A machine tilts ±90° about a level shaft, and two fixed sensors must report when it passes 91° either way. Design the target that turns with the shaft.

The shaft's end is a hexagon, 63 mm across flats, with its corners turned to 70 mm, 22 mm long, with a shoulder behind. The sensors are inductive, M12, facing along the shaft 2 mm from the target. They sit 95 mm to either side of the shaft's axis and 24.7 mm below it, and answer when the target's edge is 3 mm from their own axis. At zero tilt the target points straight up, and so does one corner of the hexagon. It must keep the sensor covered as far as the hard stop at 96°.

A cover leaves 124 mm above the shaft's axis and 137 mm to each side. The target must not slip or rock. 120 a year.

An inductive sensor sees steel best, so the flag is laser-cut from 12.7 mm S235: a 96 mm disc round the shaft, with one tongue.

The tongue's width sets the trip angle. At 91° its lower edge, 95 mm out, lies half the width plus 95 × tan 1° = 1.7 mm below the axis. The sensor answers at 24.7 − 3 = 21.7 mm, so the tongue is 40 mm wide. At 96° it still covers the sensor's axis. It ends 115 mm from the shaft's axis, which covers the whole sensor face and clears the cover by about 7 mm.

A hexagonal hole, 63.6 mm across flats, keeps the flag from slipping round. Its 5 mm corner radii clear the shaft's turned corners. The 0.3 mm of play on each flat would let it rock by about 1°, so an M6 set screw through the rim presses it against the opposite flat. The 12.7 mm thickness leaves 3 mm of steel on each side of that thread.

CAD program (FreeCAD, mm):

```python
"""Switch flag."""

import math

import FreeCAD as App
import Part
from FreeCAD import Vector

plate_13 = 12.7
trunnion_flat = 31.5
flag_hub = 96
flag_w = 40
flag_l = 115
flag_play = 0.6


def edge(at, outward):
    """A placement on a plate's edge, from which a hole goes inward."""
    return App.Placement(at, App.Rotation(Vector(0, 0, 1), outward))


def pocket(diameter, depth):
    return Part.makeCylinder(diameter / 2, depth, Vector(0, 0, -depth))


hub_y = math.sqrt((flag_hub / 2) ** 2 - (flag_w / 2) ** 2)
left = Vector(-flag_w / 2, hub_y, 0)
right = Vector(flag_w / 2, hub_y, 0)
top_left = Vector(-flag_w / 2, flag_l, 0)
top_right = Vector(flag_w / 2, flag_l, 0)
outline = Part.Wire([
    Part.Arc(left, Vector(0, -flag_hub / 2, 0), right).toShape(),
    Part.LineSegment(right, top_right).toShape(),
    Part.LineSegment(top_right, top_left).toShape(),
    Part.LineSegment(top_left, left).toShape(),
])
flag = Part.Face(outline).extrude(Vector(0, 0, plate_13))

socket_r = (trunnion_flat + flag_play / 2) / math.cos(math.radians(30))
corners = [
    Vector(socket_r * math.cos(math.radians(a)), socket_r * math.sin(math.radians(a)), 0)
    for a in range(30, 390, 60)
]
socket = Part.Face(Part.makePolygon(corners + corners[:1])).extrude(Vector(0, 0, plate_13))
socket = socket.makeFillet(5, [e for e in socket.Edges if e.BoundBox.ZLength > plate_13 / 2])
flag = flag.cut(socket)

hole = pocket(6, flag_hub / 2)
hole = hole.transformed(edge(Vector(-flag_hub / 2, 0, plate_13 / 2), Vector(-1, 0, 0)).toMatrix())
flag = flag.cut(hole)

result = flag
Part.show(result)
```
